At the front of a sweeper's roller chamber is an opening from the road up to a steel edge 115 mm above it. It is 572 mm wide between steel side walls, which end 70 mm above the road, and 584 mm wide between the rubber skirts that close the sides below them. The roller flings grit at up to 13 m/s, which must not fly out toward people, while leaves, empty drinks cans and half-litre bottles must get in as the machine rolls over them. The closure hangs on the steel wall above the edge. Four M5 screws sit 130 mm above the road, 80 and 248 mm to each side of the middle, under a 30 mm high clamping bar. It must not drag on a flat road. It gets wet and worn, and 150 are needed a year.

The closure has to stop small fast grit but yield to a can of some 15 g, so it must be soft and divided. I cut it from 1.5 mm natural rubber, which bends easily and stands abrasion.

The sheet is 570 mm wide, which leaves 1 mm at each side wall, and 7 mm at each skirt below, where grit would get out. A wider sheet would catch under the side walls when its fingers swing. So I ask the skirts' designer for a rubber pad on the inside of each skirt, beside the flap: 6 mm thick, 40 mm long and 67 mm high, from 3 mm above the road up to the side wall. It leaves 1 mm there too, and must be renewed when a worn skirt is let down. The flap reaches from the top of the clamping bar down to 3 mm above the road, so it does not drag.

Eighteen slits run from the lower edge up to just above the steel edge and make 19 fingers on a 30 mm pitch. Each slit is a single laser cut, about 0.2 mm wide, because finer grit would get through 2 mm slits. It ends in a 2 mm hole, so that it does not tear further; the hole lies between the steel wall and the clamping bar, which shut it. Each finger weighs about 5 g, so a can lifts only the few that it touches, and the others stay down. The top 28 mm stays whole for clamping, with four 5.5 mm holes. A laser cuts slits and holes in one pass without a die, which suits 150 pieces.

The gap at the road is so small because the roller throws grit forward along the road from 182 mm behind the flap. Under a 12 mm gap, what rises by less than 4 degrees would pass, and could fly 2.4 m. What passes under 3 mm first lands within 0.8 m, under the machine. Even then, grit that lands under the machine keeps most of its 13 m/s and can skip out ahead, low over the road, and grit finer than 1 mm can still fly out through the gaps at the sides. A trial on a gritty road must show how far both get, before the machine sweeps near people.

The model, in build123d:

```python
"""Flap. Shuts the roller's mouth against thrown grit, and lets cans and leaves in; own y is the height above the floor."""

from math import acos, sin, tan
from build123d import *

MOUTH_Z = 115  # the steel edge; a can or a bottle passes under it
SKIRT_L = 570
STRIP_H = 30
STRIP_HOLES = (-248, -80, 80, 248)
FLAP_Z, FLAP_T, FLAP_FINGERS, FLAP_SLIT, FLAP_SCREWS_Z = 3, 1.5, 19, 0.2, MOUTH_Z + STRIP_H / 2  # litter pushes its 5 g fingers aside; a slit is a single laser cut
SLIT_END = 2  # hole at the top of each slit, shut in between steel wall and clamping bar


def contour(corners, closed=True):
    """Lines through corners (x, y) or (x, y, radius)."""
    points, legs = [Vector(c[0], c[1]) for c in corners], []
    for k, (c, p) in enumerate(zip(corners, points)):
        if len(c) < 3 or not c[2]:
            legs.append((p, None, p))
            continue
        u, v = (points[k - 1] - p).normalized(), (points[(k + 1) % len(points)] - p).normalized()
        half = acos(u.dot(v)) / 2
        legs.append((p + u * c[2] / tan(half), p + (u + v).normalized() * c[2] * (1 / sin(half) - 1), p + v * c[2] / tan(half)))
    edges = []
    for k, (a, m, b) in enumerate(legs):
        if m is not None:
            edges.append(Edge.make_three_point_arc(a, m, b))
        after = legs[(k + 1) % len(legs)][0]
        if (closed or k < len(legs) - 1) and (after - b).length > 1e-6:
            edges.append(Edge.make_line(b, after))
    return Wire(edges)


def shape(corners):
    """The face inside contour(corners)."""
    face = Face(contour(corners))
    return face if face.normal_at().Z > 0 else -face


def bores(diameter, points):
    """Round holes in the sketch that is open."""
    with Locations(*points):
        Circle(diameter / 2, mode=Mode.SUBTRACT)


def frame_of(centre, width, height, radius):
    return [(centre[0] + a * width / 2, centre[1] + b * height / 2, radius) for a, b in ((1, -1), (1, 1), (-1, 1), (-1, -1))]


with BuildPart() as flap:
    with BuildSketch():
        add(shape(frame_of((0, (FLAP_Z + MOUTH_Z + STRIP_H) / 2), SKIRT_L, MOUTH_Z + STRIP_H - FLAP_Z, 2)))
        with Locations((0, FLAP_Z)):
            with GridLocations(SKIRT_L / FLAP_FINGERS, 0, FLAP_FINGERS - 1, 1):
                SlotOverall(2 * (MOUTH_Z + SLIT_END / 2 - FLAP_Z), FLAP_SLIT, rotation=90, mode=Mode.SUBTRACT)
        bores(SLIT_END, [(SKIRT_L * (k / FLAP_FINGERS - 0.5), MOUTH_Z + SLIT_END / 2) for k in range(1, FLAP_FINGERS)])
        bores(5.5, [(u, FLAP_SCREWS_Z) for u in STRIP_HOLES])
    extrude(amount=FLAP_T)

result = flap.part
```
